- The bare board, outline and holes, for a small quadcopter's controller. Copper is designed separately.
- Datum: craft's centre, x to the tail, y to the side.
- Held by four soft grommets at (±18.2, 0) and (0, ±18.2). They have a 3.8 mm waist, suit a 1 mm board and sit on 2.8 mm posts.
- Four round ducts stand on the diagonals; their walls begin 16.3 mm from the centre at the board's height. The board floats, so keep at least 1 mm clear. It goes in from above, past the ducts' lips, which begin 15.4 mm from the centre.
- Two rails run along x under the board, outer faces at y ±10. Beside the ducts their ends rise past the board's edge, and begin 15.3 mm from the centre. Sockets and plugs underneath hang lower than the rails' tops and must clear them by 0.5 mm.
- Underneath: four 2-pin motor sockets, bodies 4.25 x 3.2, and an upright micro-USB socket at (1.2, 0), which has three legs.
- On top: sockets with 3, 2 and 3 pins. All pins are at 1.25 pitch.
- The battery's two wires arrive from the tail.
- 30,000 a year.

The ducts leave a diamond of room, so the board is a 29 mm square turned 45 degrees. Its sides lie 14.5 mm from the centre, 1.8 mm off the ducts. They pass the lips with 0.9 mm to spare. The rails' ends leave only 0.8 mm, not 1 mm, but the board can't reach them: round each post the grommet has (3.8 - 2.8) / 2 = 0.5 mm of rubber, and the board can sway no further than that. The 1 mm is still missed, so each side must get a recess in its middle, 7 mm long and 0.3 mm deep, which the program doesn't have yet. The gap is then 15.3 - (14.5 - 0.3) = 1.1 mm.

Closed grommet holes with a 1 mm rim would need a 31.5 mm square. Its sides, 15.75 mm from the centre, would not pass the lips. I therefore cut the corners off and make the holes open notches. The mouth is about 3.7 mm wide, slightly less than the grommet's waist, so a grommet pushes in from outside and stays.

The motor sockets' holes put each body outside the rails with 0.6 mm to spare. Each motor gets its own side of the board, so its lead is short. Socket pins have 0.5 mm holes, and the USB legs have three slots that take the pull of the cable. Two 1.1 mm holes for the battery wires flank the rear corner, where the wires arrive.

The material is 1 mm FR4, drilled and routed.

The part in CadQuery (millimetres):

```python
"""Flight controller, drawn square to its own sides, with its underside at z = 0.

In the craft it is turned by +45 degrees about z, so that its corner at +x, -y points to the tail.
"""

import cadquery as cq

POST_AT = 18.2  # board holes on a 25.7 square
FC_W = 29
FC_T = 1
FC_TIP = 18.9
GROMMET_WAIST = 3.8
JACK_OUT, JACK_ALONG = 11.8, 6.9  # the motors' sockets clear the rails by over 0.5, so that the board floats on its grommets
JACK_PITCH = 1.25
JACK_PIN_OFF = 0.45
JACK_HOLE = 0.5
JACKS = {  # middle of each motor socket, and its turn
    "rear right": (JACK_OUT, JACK_ALONG, 90),
    "front right": (JACK_ALONG, JACK_OUT, 0),
    "front left": (-JACK_OUT, -JACK_ALONG, 270),
    "rear left": (-JACK_ALONG, -JACK_OUT, 180),
}
PORTS = {  # sockets on top, which are open until the canopy goes on: middle, turn, poles
    "receiver": (-6.5, -6.9, 180, 3),
    "video": (5.9, 6.7, 0, 2),
    "tail light": (10.9, -3.2, 90, 3),
}
USB_AT, USB_TURN = (0.85, -0.85), -135  # upright micro-B socket underneath, reached through the empty cradle
USB_LEGS, USB_SLOT = [(-2.8, 1.075, 1.2), (0, -1.075, 1.6), (2.8, 1.075, 1.2)], 0.5  # Molex 105133: place and length of each slot
POWER_HOLES, POWER_HOLE_D = [(7.6, -11.6), (11.6, -7.8)], 1.1  # plus, minus

UPSIDE_DOWN = cq.Location((0, 0, 0), (0, 1, 0), 180)


def jack_place(rotor):
    """A motor socket under the flight controller, in the board's coordinates; its z points down."""
    x, y, turn = JACKS[rotor]
    return cq.Location((x, y, 0), (0, 0, 1), turn) * UPSIDE_DOWN


def port_place(port):
    """A socket on top of the flight controller, in the board's coordinates."""
    x, y, turn, _ = PORTS[port]
    return cq.Location((x, y, FC_T), (0, 0, 1), turn)


def usb_place():
    return cq.Location((*USB_AT, 0), (0, 0, 1), USB_TURN) * UPSIDE_DOWN


def socket_pins(place, poles=2):
    """The poles of a socket from its first on, as x and y on the board."""
    pins = [cq.Location(((k - (poles - 1) / 2) * JACK_PITCH, -JACK_PIN_OFF, 0)) for k in range(poles)]
    return [(place * pin).toTuple()[0][:2] for pin in pins]


def jack_pins(rotor):
    return socket_pins(jack_place(rotor))


def port_pins(port):
    return socket_pins(port_place(port), PORTS[port][3])


tips = cq.Workplane("XY").rect(2 * FC_TIP, 2 * FC_TIP).extrude(FC_T).rotate((0, 0, 0), (0, 0, 1), 45)
grommets = (  # open corners take the grommets
    cq.Workplane("XY").polarArray(POST_AT, 45, 360, 4).circle(GROMMET_WAIST / 2).extrude(FC_T)
)
pins = [pin for rotor in JACKS for pin in jack_pins(rotor)] + [pin for port in PORTS for pin in port_pins(port)]

board = (
    cq.Workplane("XY")
    .rect(FC_W, FC_W)
    .extrude(FC_T)
    .intersect(tips)
    .cut(grommets)
    .cut(cq.Workplane("XY").pushPoints(pins).circle(JACK_HOLE / 2).extrude(FC_T))
)
for x, y, length in USB_LEGS:
    board = board.cut(
        cq.Workplane(cq.Plane(usb_place())).pushPoints([(x, y)]).slot2D(length, USB_SLOT).extrude(-FC_T)
    )
board = board.cut(cq.Workplane("XY").pushPoints(POWER_HOLES).circle(POWER_HOLE_D / 2).extrude(FC_T))

result = board
```
